Three gearboxes that drive a painting robot's wrist stand inside its elbow housing. This part carries them and is clamped between the housing and the forearm's flange. Datum: forearm axis, in mm.

- Gearboxes at (78, 0), (0, 72) and (0, −72), on the housing side: pilot 40 × 4, four M5 threads on a 52 circle at 45°, output hub 24 across, torque up to 62 N m.
- Housing window: x −35 to 35 over y ±105, joined to x 35 to 113 over y ±35. It holds purge air, which must not leak.
- M8 screws pass through at (−62, 0), (−62, ±94), (58, ±94) and (96, ±60); 8 mm dowels at (−62, 48) and (78, −78).
- The flange holds a ball bearing, 35 outside, in line with each gearbox. This part must keep it in.
- Bending moment through the joint: at most 2,400 N m.
- 400 a year.

With the gearboxes on a plate of their own, the drives are built on the bench and go through the window as one unit.

The plate is 6061-T6, 208 × 228 mm and 16 mm thick. On the housing side it has three pilot seats, 40 mm across and 5 deep. From the other side the M5 heads sink into 8 mm counterbores, so the flange lies flat and 8 mm of metal stays under each head. The joint's bending moment presses on the plate, and bends it where the forearm's wall crosses the window, 7 mm inside its edge. There about 6.5 kN bears on a 70 mm span. Even if the 17 mm strip beside the shaft's bore took it all, without the flange's help, the stress would stay under 100 MPa; 6061-T6 yields at about 240.

Each shaft passes through a 31 mm bore. That clears the output hub and leaves a 2 mm edge over the bearing's outer ring, which keeps the bearing in.

A groove 3 mm wide and 1.5 deep follows the window's edge and takes a 2 mm O-ring. The shaft bores and M5 holes lie inside that ring and would let purge air out to the flange, so each gearbox's face goes on with flange sealant. One dowel has a round hole and the other a slot, so small errors in their distance don't jam. Seats, groove and dowel holes are milled in one set-up, which keeps the shafts in line.

CAD program (FreeCAD, mm):

```python
"""Motor plate."""

import math
import FreeCAD as App
import Part
from FreeCAD import Vector

EDGE = 0.5  # lead-in on turned edges, and the break on plates
SLIP = 0.02  # off a spigot's radius
LEAD_ANGLE = 30  # of the lead-in to a milled bore
CLEAR = {5: 5.5, 8: 9}


def polar(r, angle):
    return r * math.cos(math.radians(angle)), r * math.sin(math.radians(angle))


def circle(count, r, start=0):
    return [polar(r, start + 360 * k / count) for k in range(count)]


def both_y(*points):
    return [(x, side * y) for x, y in points for side in ((1, -1) if y else (1,))]


def drill(x, y, d, start, end):
    return Part.makeCylinder(d / 2, end - start, Vector(x, y, start))


def fine_bore(x, y, d, depth, lead=1):
    """A bore from below, with a lead-in."""
    r = d / 2
    wide = r + (lead + EDGE) * math.tan(math.radians(LEAD_ANGLE))
    profile = [(0, -EDGE), (wide, -EDGE), (r, lead), (r, depth), (0, depth), (0, -EDGE)]
    section = Part.Face(Part.makePolygon([Vector(a, 0, z) for a, z in profile]))
    bore = section.revolve(Vector(0, 0, 0), Vector(0, 0, 1), 360)
    return bore.translated(Vector(x, y, 0))


def keyseat(length, width, height):
    """A round-ended slot along x, here for a dowel."""
    r = width / 2
    s = length / 2 - r
    wire = Part.Wire([
        Part.LineSegment(Vector(-s, -r, 0), Vector(s, -r, 0)).toShape(),
        Part.Arc(Vector(s, -r, 0), Vector(s + r, 0, 0), Vector(s, r, 0)).toShape(),
        Part.LineSegment(Vector(s, r, 0), Vector(-s, r, 0)).toShape(),
        Part.Arc(Vector(-s, r, 0), Vector(-s - r, 0, 0), Vector(-s, -r, 0)).toShape(),
    ])
    return Part.Face(wire).extrude(Vector(0, 0, height))


def hole_and_slot(points, d, depth):
    """For two dowels: the hole locates the piece, the slot only sets its angle."""
    (a, b), (x, y) = points
    along = App.Rotation(Vector(0, 0, 1), math.degrees(math.atan2(y - b, x - a)))
    slot = keyseat(d + 2, d + 2 * SLIP, depth + 1)
    slot.Placement = App.Placement(Vector(x, y, -0.5), along)
    return [drill(a, b, d, -EDGE, depth + EDGE), slot]


def outline(corners, grow=0):
    """A flat shape from square corners (x, y, radius), counterclockwise, with its sides moved out by `grow`."""
    points = [Vector(x, y, 0) for x, y, r in corners]
    arcs = []
    for k, (x, y, r) in enumerate(corners):
        into = (points[k] - points[k - 1]).normalize()
        out = (points[(k + 1) % len(points)] - points[k]).normalize()
        side = 1 if into.cross(out).z > 0 else -1  # -1 at an inside corner
        corner = points[k] + (into - out) * (side * grow)
        r += side * grow
        centre = corner - (into - out) * r
        arcs.append((corner - into * r, centre + (into - out) * (r / math.sqrt(2)), corner + out * r))
    edges = []
    for k, (start, middle, end) in enumerate(arcs):
        edges.append(Part.Arc(start, middle, end).toShape())
        edges.append(Part.LineSegment(end, arcs[(k + 1) % len(arcs)][0]).toShape())
    return Part.Face(Part.Wire(edges))


def groove(corners, middle, width=3, depth=1.5):
    """A groove for an O-ring of 2 mm cord, around a window in the lower face."""
    outer = outline(corners, middle + width / 2).extrude(Vector(0, 0, depth + EDGE))
    inner = outline(corners, middle - width / 2).extrude(Vector(0, 0, depth + EDGE))
    return outer.cut(inner).translated(Vector(0, 0, -EDGE))


BEAM_SCREWS = both_y((-62, 0), (-62, 94), (58, 94), (96, 60))
BEAM_DOWELS = [(-62, 48), (78, -78)]
DRIVE_WINDOW = [(-35, -105, 10), (35, -105, 10), (35, -35, 10), (113, -35, 10), (113, 35, 10), (35, 35, 10), (35, 105, 10), (-35, 105, 10)]
PLATE = 16
MODULE = 1.5
WRIST_STAGES = ((84, 20, 0), (75, 21, 90), (70, 26, 270))  # teeth of gear and pinion, bearing
SHAFTS = [polar(MODULE * (gear + pinion) / 2, bearing) for gear, pinion, bearing in WRIST_STAGES]
GEARBOX_PILOT = 40
GEARBOX_SCREWS = circle(4, 26, 45)
FLANGE_SHAPE = [(-82, -114, 8), (126, -114, 8), (126, 114, 8), (-82, 114, 8)]
GEARBOX_HOLES = [(x + a, y + b) for x, y in SHAFTS for a, b in GEARBOX_SCREWS]
SHAFT_WAY = 31

cuts = []
for x, y in SHAFTS:
    cuts.append(drill(x, y, SHAFT_WAY, -EDGE, PLATE + EDGE))
    cuts.append(fine_bore(x, y, GEARBOX_PILOT, 5))
for x, y in GEARBOX_HOLES:
    cuts.append(drill(x, y, CLEAR[5], -EDGE, PLATE + EDGE))
    cuts.append(drill(x, y, 9.5, PLATE - 8, PLATE + EDGE))
for x, y in BEAM_SCREWS:
    cuts.append(drill(x, y, CLEAR[8], -EDGE, PLATE + EDGE))
cuts += hole_and_slot(BEAM_DOWELS, 8, PLATE)
cuts.append(groove(DRIVE_WINDOW, 4.5))

plate = outline(FLANGE_SHAPE).extrude(Vector(0, 0, PLATE))
rims = [e for e in plate.Edges if abs(e.CenterOfMass.z - PLATE / 2) > 1]
plate = plate.makeChamfer(EDGE, rims)
for cutter in cuts:
    plate = plate.cut(cutter)

result = plate.removeSplitter()
Part.show(result)
```
